We need the top half of a survey aircraft's centre body, 40 a year. It keeps the air off parachute and fuel gear, and is bonded to a lower half at height z = 0.

Datum: centreline, stations aft of the nose. The seam's half width is 71 mm at station 170, 93 at 250, 124 at 303, 166 at 351 and 68 at 870. The nose cap ends at 170 and the firewall at 870. Wing panels meet it at x = ±275, from station 412 to 667. The crown is 50 mm high at 170, 74 at 470, 69 at 600 and 52 at 870.

Flush in it lie:
- a parachute lid, 405.5 to 602.5, 175 wide, front corners of 59.5 radius, with a 20 wide bridle guide behind it to 650;
- a fuel lid, 660.5 to 769.5, 69 wide.

Screws with 5.7 mm heads go down at x = ±264, station 574. Three 8 mm grommets sit at x = -17, station 805; x = -20, station 822; and on the right flank at station 852, z = 12. Air pressure reaches 0.7 kPa, in full sun. The engine's silencer passes about 7 mm from the left flank, aft of station 799; a heat shield is stuck on the flank there, from 790 to 868 and up to z = 10.

A smooth double-curved cover at 40 a year suits vacuum forming: one mould, no press tool. ASA forms well and stands sunlight. It softens near 100 °C, so beside the silencer it depends on the heat shield; how warm the flank gets there is still to be measured with the engine running. The wall is 1.5 mm, and the frames bonded inside stiffen it.

The body is widest at the seam, so the whole surface falls away from it and the shell lifts off its mould. The sides stop 0.15 mm short of the wing plane, which leaves a gap for the panel.

The openings are routed after forming. The parachute opening is 198 x 176 mm and the fuel opening 110 x 70, which leaves 0.5 mm round each lid. The bridle guide gets its own slot, 20 mm wide, running out of the parachute opening to station 650. Holes of 7 mm let the two wing screws' heads pass down to their seats below. The three grommet holes are drilled square to the local surface, so that the grommets lie flat. Paint finishes the outside.

CAD program (CadQuery, mm):

```python
"""Upper shell. x runs to the right, y to the nose, so that stations count along -y, and z up from the seam."""

import math
import cadquery as cq

UP, DOWN = 1, -1
DATUM_Z = 141  # top of the block that bounds the shell, well above the crown
BUTT = 0.075
POD = [(0, 0, 0, 0), (30, 30, 26, 28), (100, 53, 40, 49), (170, 71, 50, 65), (250, 87, 59, 81), (350, 101, 68, 102), (470, 110, 73, 117),
       (600, 106, 69, 103), (700, 95, 63, 81), (790, 81, 57, 66), (870, 68, 52, 56), (910, 58, 45, 48), (960, 0, 0, 0)]
POD_FULLNESS, FILLET_REACH, BODY_MIDDLE = 2.4, 70, 540
NOSE_SEAM, TAIL_END = 170, 870
STUB = [(-60, 240, 685), (0, 210, 688), (60, 240, 685), (120, 303, 679), (170, 355, 674), (220, 386, 670), (275, 412, 667)]
BODY_SECTIONS, BODY_OVERRUN = 42, 12
SHELL_WALL, SKIN_WALL, SEAM_GAP = 1.5, 0.8, 0.3
SEAM_X = STUB[-1][0]
CREST, UPPER, LOWER, EDGE = 0.3, 0.072, 0.048, 0.004  # section, 12% thick, in parts of the chord
REFLEX = {UP: 0.45, DOWN: 0.05}
LOCK_X = 264
LOCK_STATION = 574
LOCK_SEAT_Z = 9
HATCH_FROM = 405
HATCH_TO = 603
HATCH_HALF = 88
HATCH_FRONT_R = 60
HATCH_REAR_R = 10
TUB_LEDGE = 6
FAIRLEAD_WIDTH = 20
FAIRLEAD_TO = 650
FUEL_HATCH_FROM = 660
FUEL_HATCH_TO = 770
FUEL_HATCH_HALF = 35
FUEL_HATCH_R = 10
GROMMET_HOLE_D = 8
TOP_GROMMETS = [(-17, 805), (-20, 822)]
SIDE_GROMMET = (852, 12)


def cache(function):
    """Keep each result of a function for the next call with the same values."""
    known = {}

    def look_up(*values):
        if values not in known:
            known[values] = function(*values)
        return known[values]

    return look_up


def spot(x, station, z=0):
    return cq.Vector(x, -station, z)


def fair(rows, at):
    """The row at any place, on smooth curves through the rows."""
    k = max(0, min(sum(row[0] <= at for row in rows) - 1, len(rows) - 2))
    a, b = rows[k], rows[k + 1]
    before, after = rows[max(k - 1, 0)], rows[min(k + 2, len(rows) - 1)]
    step = b[0] - a[0]
    t = (at - a[0]) / step
    slopes = [((b[i] - before[i]) / (b[0] - before[0]), (after[i] - a[i]) / (after[0] - a[0])) for i in range(1, len(a))]
    return [(1 + 2 * t) * (1 - t) ** 2 * u + t * t * (3 - 2 * t) * v + step * t * (1 - t) * ((1 - t) * p - t * q) for u, v, (p, q) in zip(a[1:], b[1:], slopes)]


def crossing(outside_by, inner, outer):
    """The place between inner and outer where outside_by passes zero."""
    for _ in range(22):
        middle = (inner + outer) / 2
        inner, outer = (middle, outer) if outside_by(middle) < 0 else (inner, middle)
    return (inner + outer) / 2


class Foil:
    def __init__(self, front, chord, crest, up, low, edge):
        self.front, self.chord, self.crest = front, chord, crest
        self.up, self.low, self.edge = up, low, edge


@cache
def stub_planform(x, wall=0):
    """A wall is thicker along the chord where the leading edge is swept."""
    front, back = fair(STUB, x)
    front += wall * (math.hypot(1, fair(STUB, x + 1)[0] - front) - 1)
    return front, back - front


@cache
def foil(front, chord, wall=0, up=UPPER, low=LOWER):
    """A wing section, or the room that lies wall inside it."""
    return Foil(front + wall, chord - 2 * wall, CREST * chord - wall, up * chord - wall, low * chord - wall, EDGE * chord + SKIN_WALL - wall)


def foil_height(f, station, side):
    """Height from the chord line: an elliptic nose, a reflexed back and a round trailing edge."""
    aft, high = station - f.front, f.up if side == UP else f.low
    if aft < f.crest:
        return high * math.sqrt(max(1 - (1 - aft / f.crest) ** 2, 0))
    v = min((aft - f.crest) / (f.chord - f.edge - f.crest), 1)
    radius = f.edge + (high - f.edge) * (1 - v * v) * (1 - REFLEX[side] * v * v)
    return math.sqrt(max(radius ** 2 - max(aft - f.chord + f.edge, 0) ** 2, 0))


def skirted(points, side, skirt):
    """One side of a section, closed beyond the chord plane by a skirt with draft."""
    nose, tail = points[0], points[-1]
    corners = [tail, tail + cq.Vector(0, -skirt / 10, -side * skirt), nose + cq.Vector(0, skirt / 10, -side * skirt), nose]
    return cq.Wire.assembleEdges([curve(points), *(cq.Edge.makeLine(a, b) for a, b in zip(corners, corners[1:]))])


@cache
def pod_row(station, wall):
    """Half width, height and depth of the pod, wall inside its skin."""
    ends = {POD[0][0]: wall, POD[-1][0]: -wall}
    squares = [(s + ends.get(s, 0), *(max(v - wall, 0) ** 2 * (s not in ends) for v in sizes)) for s, *sizes in POD]
    return [math.sqrt(max(v, 1e-4)) for v in fair(squares, station)]


def clear_of_ellipse(x, y, a, b):
    """How far a point lies outside a quarter ellipse, by stepping along its circles of curvature."""
    u = v = math.sqrt(0.5)
    for _ in range(4):
        cx, cy = (a * a - b * b) * u ** 3 / a, (b * b - a * a) * v ** 3 / b
        part = math.hypot(a * u - cx, b * v - cy) / math.hypot(x - cx, y - cy)
        u, v = max((cx + (x - cx) * part) / a, 0), max((cy + (y - cy) * part) / b, 0)
        u, v = u / math.hypot(u, v), v / math.hypot(u, v)
    return math.copysign(math.hypot(x - a * u, y - b * v), math.hypot(x / a, y / b) - 1)


def clear_of_body(x, station, z, wall=0):
    """About how far a point lies outside the centre body: pod and wing stub, blended by a fillet."""
    side, x, z = UP if z >= 0 else DOWN, abs(x), max(abs(z), 1e-6)
    half, *heights = pod_row(station, wall)
    size = ((x / half) ** POD_FULLNESS + (z / heights[side == DOWN]) ** POD_FULLNESS) ** (1 / POD_FULLNESS)
    pod = (1 - 1 / size) * math.hypot(x, z)
    f = foil(*stub_planform(x, wall), wall)
    ahead, last, high = f.front + f.crest - station, f.front + f.chord - f.edge, f.up if side == UP else f.low
    if ahead > 0:
        wing = clear_of_ellipse(ahead, z, f.crest, high)
    else:
        wing = math.hypot(max(station - last, 0), z) - foil_height(f, min(station, last), side)
    reach = FILLET_REACH + 0.7 * wall
    return min(pod, wing) - max(1 - abs(pod - wing) / reach, 0) ** 3 * reach / 5


def body_height(x, station, side, wall=0):
    return crossing(lambda z: clear_of_body(x, station, side * z, wall), 0, 120)


@cache
def body_profile(x, side, wall, count=40):
    """Stations and heights of the chordwise section at x, from the leading to the trailing edge."""
    front, back = (crossing(lambda s: clear_of_body(x, s, 0, wall), BODY_MIDDLE, end) for end in (wall, POD[-1][0] - wall))
    parts = [-math.cos(math.pi * k / count) for k in range(count + 1)]
    stations = [BODY_MIDDLE + v * (back - front) / 2 + v * v * ((front + back) / 2 - BODY_MIDDLE) for v in parts]
    return [(s, side * body_height(x, s, side, wall) * (0 < k < count)) for k, s in enumerate(stations)]


def curve(points):
    return cq.Edge.makeSpline(points, parameters=[float(k) for k in range(len(points))])


@cache
def section_places():
    """Values of x at which the sections differ by even steps, so that the loft stays fair."""
    fine = spaced(0, SEAM_X + BODY_OVERRUN, 96)
    rows = [[(x, *point) for point in body_profile(x, UP, 0, 8)] for x in fine]
    run = [0]
    for a, b in zip(rows, rows[1:]):
        run.append(run[-1] + sum(map(math.dist, a, b)))
    places = [fair(list(zip(run, fine)), far)[0] for far in spaced(0, run[-1], BODY_SECTIONS)]
    return [-x for x in places[:0:-1]] + places


def body_half(side, wall=0, skirt=2):
    """The upper or lower half of the centre body as one solid."""
    sections = [skirted([spot(x, s, z) for s, z in body_profile(abs(x), side, wall)], side, skirt) for x in section_places()]
    return cq.Workplane(obj=cq.Solid.makeLoft(sections))


def skin_plane(x, station, side):
    """The plane that touches the centre body above or below a point, facing outward."""
    z = side * body_height(x, station, side)
    slope = [clear_of_body(x + a, station - b, z + c) - clear_of_body(x - a, station + b, z - c) for a, b, c in ((0.2, 0, 0), (0, 0.2, 0), (0, 0, 0.2))]
    return cq.Plane(origin=spot(x, station, z), normal=cq.Vector(*slope))


def spaced(first, last, count):
    return [first + (last - first) * k / (count - 1) for k in range(count)]


def block(width, first, last, z0, z1):
    """A box across the middle, between two values each of station and z."""
    return cq.Workplane("XY", origin=(0, -(first + last) / 2, z0)).box(width, last - first, z1 - z0, centered=(True, True, False))


SIDE_GROMMET_X = crossing(lambda x: clear_of_body(x, *SIDE_GROMMET), 0, 120)
GROMMET_SEATS = [skin_plane(x, station, UP) for x, station in (*TOP_GROMMETS, (SIDE_GROMMET_X, SIDE_GROMMET[0]))]

LOCK_HOLE_D = 7

parachute_hatch = (
    block(2 * HATCH_HALF, HATCH_FROM, HATCH_TO, 0, 100)
    .edges("|Z and >Y").fillet(HATCH_FRONT_R)
    .edges("|Z and <Y").fillet(HATCH_REAR_R)
)
# A strip from under the lid's rear edge
fairlead = block(FAIRLEAD_WIDTH, HATCH_TO - 2 * TUB_LEDGE, FAIRLEAD_TO, 0, 100).edges("|Z").fillet(4)
fuel_hatch = block(2 * FUEL_HATCH_HALF, FUEL_HATCH_FROM, FUEL_HATCH_TO, 0, 100).edges("|Z").fillet(FUEL_HATCH_R)

lock_holes = (
    cq.Workplane("XY", origin=(0, -LOCK_STATION, LOCK_SEAT_Z - 6))
    .pushPoints([(LOCK_X, 0), (-LOCK_X, 0)])
    .circle(LOCK_HOLE_D / 2)
    .extrude(12)
)

shell = (
    body_half(UP)
    .intersect(block(2 * SEAM_X - SEAM_GAP, NOSE_SEAM, TAIL_END, BUTT, DATUM_Z))
    .cut(body_half(UP, SHELL_WALL, 4))
    .cut(parachute_hatch)
    .cut(fairlead)
    .cut(fuel_hatch)
    .cut(lock_holes)
)
for seat in GROMMET_SEATS:
    shell = shell.cut(cq.Workplane(seat).workplane(offset=-4).circle(GROMMET_HOLE_D / 2).extrude(8))

result = shell
```
